This is one side wall of a tilting camera head; it holds the tilt servo and one bearing. Origin: tilt axis at the wall's outer face. x is forward, y up, depth inward.

- The head's shell has a recess 2 mm deep, from x = -25 to 29 and y = ±28.5, with M2.5 threads at (±19, ±24). Openings in its floor clear bearing and servo.
- Bearing on the axis: 18 mm outside, 4 mm wide, with a flange 19.5 x 0.8 mm that lies on the outer face.
- Servo: its ears face outward at depth 18. Their M2 holes lie on a line through the axis at 41° to x, one 19.2 mm forward and down, one 8.6 mm back and up. Case 22.8 x 12.2 mm.
- Its horn, 14 mm across, turns at depths 3.4 to 7.4.

The servo stalls at 1 N m. Outdoor use, 30 a year.

One print joins wall, bearing seat and servo mount, so the servo's axis and the bearing's share one datum. ASA stands sun and warmth. It prints flat, with the posts upright.

The plate is 53.6 x 56.6 x 2 mm, 0.2 mm clear in its recess. A boss 24 mm across and 3.2 mm deep takes the bearing's width behind its flange. Printed holes come out small, so the seat is then bored to 17.96 mm for a push fit.

Two posts reach depth 18 for the ears. At stall, 1 N m over 27.8 mm puts 36 N on each; with a lever of 16 mm that is about 6 MPa at the root, low enough even across the layers.

The near post would foul the horn. The bore therefore runs on to depth 6 and closes as a 45° cone, so the post leans over the horn and still prints without support. The far post has a through hole for a long screw and nut; the near one has a pilot for a tapping screw.

The part in OpenSCAD (millimetres):

```openscad
// Servo cheek. It holds the F6701 bearing, which carries this side of the head and locates it along its axis

$fn = 96;
eps = 0.01;

SIDES = [-1, 1];
CLEAR_2 = 2.4;
CLEAR_2_5 = 2.9;
TAPPING_L = 8;
TAPPING_PILOT = 1.8;
WASHER_T = 1;
LEAD_IN = 0.4;
STUB_FLOAT = 0.2;
HORN_T = 4;
HORN_L = 6;
HORN_SPLINE_L = 2.7;
HORN_BEARING_D = 18;
HORN_BEARING_W = 4;
HORN_FLANGE = 0.8;
HEAD_W = 96;
HEAD_H = 60;
HEAD_BACK = -26;
FACE_AT = 30;
HEAD_RIM = 1.5;
CHEEK_T = 2;
CHEEK_SCREW_Y = 24;
CHEEK_SCREW_Z = 19;
SHELL_BACK = HEAD_BACK + WASHER_T;
SHELL_FRONT = FACE_AT - WASHER_T;
SHELL_L = SHELL_FRONT - SHELL_BACK;
SERVO_ANGLE = 41;
SERVO_W = 12.2;
SERVO_UP = 6.8;
SERVO_EAR_T = 2.5;
SERVO_HOLES = [-19.2, 8.6];
SERVO_BOSS = 4;
SPLINE_H = 3;
BEARING_BOSS_D = 24;
BEARING_GRIP = 0.04;
SERVO_POST = 4.5;
SERVO_POST_MORE = 1.5;
HORN_BOSS_H = HORN_BEARING_W - HORN_FLANGE;
HORN_X = HEAD_W / 2 - HORN_BOSS_H - STUB_FLOAT;  // the horn's face
SERVO_X = HORN_X - HORN_L + HORN_SPLINE_L - SPLINE_H - SERVO_BOSS - SERVO_UP;  // the underside of the servo's ears
SERVO_POST_H = HEAD_W / 2 - SERVO_X - SERVO_EAR_T;
HORN_SEAT_DEPTH = HORN_BOSS_H + HORN_T - 1.2;

module rounded_rectangle(width, length, r) {
    offset(r = r)
        square([width - 2 * r, length - 2 * r], center = true);
}

// A side of the head: x is the line of sight, y is up, z points inward.
module cheek_plate() {
    linear_extrude(CHEEK_T)
        difference() {
            translate([SHELL_BACK + SHELL_L / 2, 0])
                rounded_rectangle(SHELL_L - 0.4, HEAD_H - 2 * HEAD_RIM - 0.4, 1);
            for (sx = SIDES, sy = SIDES)
                translate([sx * CHEEK_SCREW_Z, sy * CHEEK_SCREW_Y])
                    circle(d = CLEAR_2_5);
        }
}

module post(x, length) {
    translate([x - length / 2, -(SERVO_W - 1) / 2, 0])
        cube([length, SERVO_W - 1, SERVO_POST_H]);
}

// A push fit with a lead-in; the bearing's flange lies on the cheek's outer face.
module bearing_seat(d, depth) {
    r = (d - BEARING_GRIP) / 2;
    rotate_extrude()
        polygon([
            [0, -eps],
            [r + LEAD_IN / 2, -eps],
            [r + LEAD_IN / 2, 0],
            [r, LEAD_IN],
            [r, depth],
            [0, depth + d / 2]  // the near post leans over the horn at 45 degrees
        ]);
}

far = SERVO_HOLES[0];
near = SERVO_HOLES[1];
tapping_depth = TAPPING_L - SERVO_EAR_T + 0.6;

difference() {
    union() {
        cheek_plate();
        cylinder(d = BEARING_BOSS_D, h = HORN_BOSS_H);
        // posts for the servo's ears
        rotate([0, 0, 180 - SERVO_ANGLE]) {
            post(far, SERVO_POST);
            post(near + SERVO_POST_MORE / 2, SERVO_POST + SERVO_POST_MORE);
        }
    }
    rotate([0, 0, 180 - SERVO_ANGLE]) {
        translate([far, 0, -eps])
            cylinder(d = CLEAR_2, h = SERVO_POST_H + 2 * eps);
        translate([near, 0, SERVO_POST_H - tapping_depth])
            cylinder(d = TAPPING_PILOT, h = tapping_depth + eps);
    }
    bearing_seat(HORN_BEARING_D, HORN_SEAT_DEPTH);
}
```
